Please design the wheel that takes the drive from the worm to the front crank shaft of a small walking robot. All six legs hang on it.

The wheel's axis is the datum. The worm's axis crosses 8.0 mm above it, at a right angle. The worm is nylon, greased, single-start, module 1 with a 20° pressure angle, 9.4 mm outside and 6.0 mm at the root. The shaft is a cross axle 4.7 mm across with arms 1.84 mm thick, and it must not slip. Beams on both sides leave 8.2 mm along the shaft. Round the shaft, each beam's face has an empty recess 6.2 mm across and 0.8 mm deep. Between the same beams a cross block, 7.8 mm long, sits on a parallel axle 8.0 mm in front. Its waist, 4.8 mm wide, comes to 5.1 mm from the datum, and the flanges beside the waist come to 4.3 mm. The reduction is 8 to 1.

Normal running is 34 rpm at 0.13 N·m. When a child holds a leg, the motor stalls and the worm pushes one tooth with 100 N. There is no clutch to relieve it.

With 8 teeth of module 1 the pitch radius is 4 mm, which matches the 8 mm between axes. The tip is 9.8 mm and the root 6.3 mm across. That clears the worm's root by 0.1 mm and its crest by 0.15 mm.

The stall load decides the rest. Below the base circle the flanks run parallel instead of narrowing, so the root is 1.53 mm thick. The full teeth are 3.8 mm wide, but they continue as ribs, 8.2 mm across, along the whole 7.8 mm hub. With that length sharing the load, the root sees 100 × 1.75 × 6 / (7.8 × 1.53²) = 57 MPa. Acetal yields at about 65, so it holds with little to spare, and it runs well against a nylon worm.

The tips clear the cross block's waist by 0.2 mm, and the ribs clear its flanges by 0.2 mm. Endways, wheel and block can each shift 0.2 mm between the beams. Teeth 4.6 mm wide would have only 0.1 mm to each flange and could rub, so they are 3.8 mm wide. That gives 0.5 mm to each flange, 0.1 mm more than the two shifts together. The ribs still run the whole hub, so the root stress stays at 57 MPa. Just above the ribs the teeth, 1.47 mm thick there, see 100 × 0.8 × 6 / (3.8 × 1.47²) = 58 MPa, which acetal also bears.

The cross hole is 4.63 mm across with 1.78 mm slots, a light press on the axle. Its arms point at teeth, where the wall is thickest. All teeth lie in one mould half, and the gate is on the hub's end. It is 0.8 mm across and sits 2.3 mm from the axis, midway between two arms of the cross. A gate can leave a stub of 0.5 mm, but here the stub reaches only 2.7 mm from the axis, so it turns inside the beam's recess, which is 3.1 mm in radius and 0.8 mm deep.

The model, in CadQuery:

```python
"""Worm wheel, its axis along Z and its middle at the origin. Full roots 1.5 thick along the whole hub bear a stall, 100 N at a tooth's tip, with 57 MPa."""

import math
import cadquery as cq

BEAM_T = 7.8
CROSS_D, CROSS_GRIP = 4.63, 1.78
MODULE, PRESSURE = 1.0, 20
PINION_TEETH = 8
PINION_TIP_D = 9.8
WHEEL_ROOT_D, WHEEL_THINNING, WHEEL_FACE, WHEEL_HUB_D = 6.3, 0.05, 3.8, 8.2  # the face stays clear of the cross block's flanges
SIDES = (1, -1)


def polar(radius, angle):
    return radius * math.cos(math.radians(angle)), radius * math.sin(math.radians(angle))


def cross_bar(across, arm, length):
    bar = cq.Workplane("XY").box(2 * across, arm, length)
    bar = bar.union(cq.Workplane("XY").box(arm, 2 * across, length))
    return bar.intersect(cq.Workplane("XY").circle(across / 2).extrude(length / 2, both=True))


def gear(module, teeth, tip_d, root_d, thinning, width):
    """Involute teeth, the first on +X; under the base circle the flanks run parallel for a full root."""
    pitch_r = module * teeth / 2
    base_r = pitch_r * math.cos(math.radians(PRESSURE))

    def involute(radius):
        roll = math.acos(min(base_r / radius, 1))
        return math.tan(roll) - roll

    def half(radius):
        return math.degrees((math.pi * module / 2 - thinning) / (2 * pitch_r) + involute(pitch_r) - involute(radius))

    root_r, tip_r = root_d / 2, tip_d / 2
    foot_r = max(base_r, root_r)
    flank = (foot_r, (foot_r + tip_r) / 2, tip_r)
    low_foot, low_mid, low_tip = (polar(r, -half(r)) for r in flank)
    foot, mid, tip = (polar(r, half(r)) for r in flank)
    tooth = (
        cq.Workplane("XY")
        .moveTo(root_r - 0.2, low_foot[1])
        .lineTo(*low_foot)
        .threePointArc(low_mid, low_tip)
        .threePointArc((tip_r, 0), tip)
        .threePointArc(mid, foot)
        .lineTo(root_r - 0.2, foot[1])
        .close()
        .extrude(width / 2, both=True)
    )
    body = cq.Workplane("XY").circle(root_r).extrude(width / 2, both=True)
    for i in range(teeth):
        body = body.union(tooth.rotate((0, 0, 0), (0, 0, 1), i * 360 / teeth))
    return body


face = WHEEL_FACE
hub_d = WHEEL_HUB_D

pinion = gear(MODULE, PINION_TEETH, PINION_TIP_D, WHEEL_ROOT_D, WHEEL_THINNING, BEAM_T)

# beside the face the teeth are turned down to the hub
for side in SIDES:
    pinion = pinion.cut(
        cq.Workplane("XY")
        .workplane(offset=side * face / 2)
        .circle(PINION_TIP_D)
        .circle(hub_d / 2)
        .extrude(side * BEAM_T)
    )

result = pinion.cut(cross_bar(CROSS_D, CROSS_GRIP, 2 * BEAM_T))
```
